A film roll stands on an upright spindle and must be held back lightly as it unwinds. This part sits at the spindle's base.

- Below: a 6 mm steel floor plate, part of a welded frame. An M8 screw comes up through the plate into the spindle.
- Spindle: 20 diameter, standing on the plate, to be held upright.
- Above: an acetal roll holder, 100 across with a 20.2 bore, turns on this part. Its underside is 12 above the plate.
- Pressing down: 82 N from a spring, plus up to 20 kg of film.
- Wanted: about 20 N of drag in the film, with the roll between 250 and 90 across.

Dry, indoors, 300 a year.

The part is both a socket and half of a friction brake. It is a disc of S235, 90 across and 12 high, turned from a billet and welded to the floor.

The 20.1 bore holds the spindle's foot upright while the screw pulls it down. It leaves only 0.05 a side, which a usual coat of paint, 0.06 to 0.1 thick, would fill. So a silicone plug, pushed down to the plate, keeps the bore bare while the frame is painted. The spindle then slides in and stands on bare steel, which needs no other cover in a dry room. Round it the top is recessed by 1 mm out to a diameter of 64, so the holder rubs only on the rim from 64 to 90. That fixes the friction radius at about 39.

With 278 N on a full roll and a friction of 0.25, the drag is 2.7 N m, or 22 N at the film. Near the end the spring's 82 N alone gives 0.8 N m, which at a 45 radius is still about 18 N. The roll's own weight thus offsets its larger radius.

The friction value is the uncertain part: paint on the rim will wear in, so the drag has to be measured.

The model, in build123d:

```python
"""Spindle foot."""

import math
from build123d import *

SPINDLE_FOOT = 12
FOOT_D = 90


def outline(*corners):
    """A face through corners (u, v), or (u, v, radius) where one is rounded."""
    runs = []
    for k, corner in enumerate(corners):
        a, p, b = (Vector(*corners[(k + j) % len(corners)][:2]) for j in (-1, 0, 1))
        if len(corner) < 3 or not corner[2]:
            runs.append([p])
            continue
        u, v = (a - p).normalized(), (b - p).normalized()
        half = math.acos(u.dot(v)) / 2
        reach = corner[2] / math.tan(half)
        runs.append([p + u * reach, p + (u + v).normalized() * corner[2] * (1 / math.sin(half) - 1), p + v * reach])
    edges = []
    for run, following in zip(runs, runs[1:] + runs[:1]):
        if len(run) == 3:
            edges.append(Edge.make_three_point_arc(*run))
        if (run[-1] - following[0]).length > 1e-6:
            edges.append(Edge.make_line(run[-1], following[0]))
    face = Face(Wire(edges))
    return face if face.normal_at().Z > 0 else -face


def chamfered(*corners):
    """A turned profile through corners (r, z), or (r, z, chamfer)."""
    points = []
    for k, corner in enumerate(corners):
        p = Vector(*corner[:2])
        steps = [(Vector(*corners[(k + j) % len(corners)][:2]) - p).normalized() * corner[2] for j in (-1, 1)] if len(corner) > 2 else [Vector()]
        points += [(round((p + s).X, 4), round((p + s).Y, 4)) for s in steps]
    return points


def lathe(profile, mode=Mode.ADD):
    revolve(Plane.XZ * outline(*profile), Axis.Z, mode=mode)


SPINDLE_FOOT_PROFILE = chamfered((10.05, 0, 0.5), (FOOT_D / 2, 0, 0.5), (FOOT_D / 2, SPINDLE_FOOT, 0.5), (32, SPINDLE_FOOT), (32, SPINDLE_FOOT - 1), (10.05, SPINDLE_FOOT - 1))  # the bore is plugged for painting
profile = SPINDLE_FOOT_PROFILE

with BuildPart() as part:
    lathe(profile)

result = part.part
```
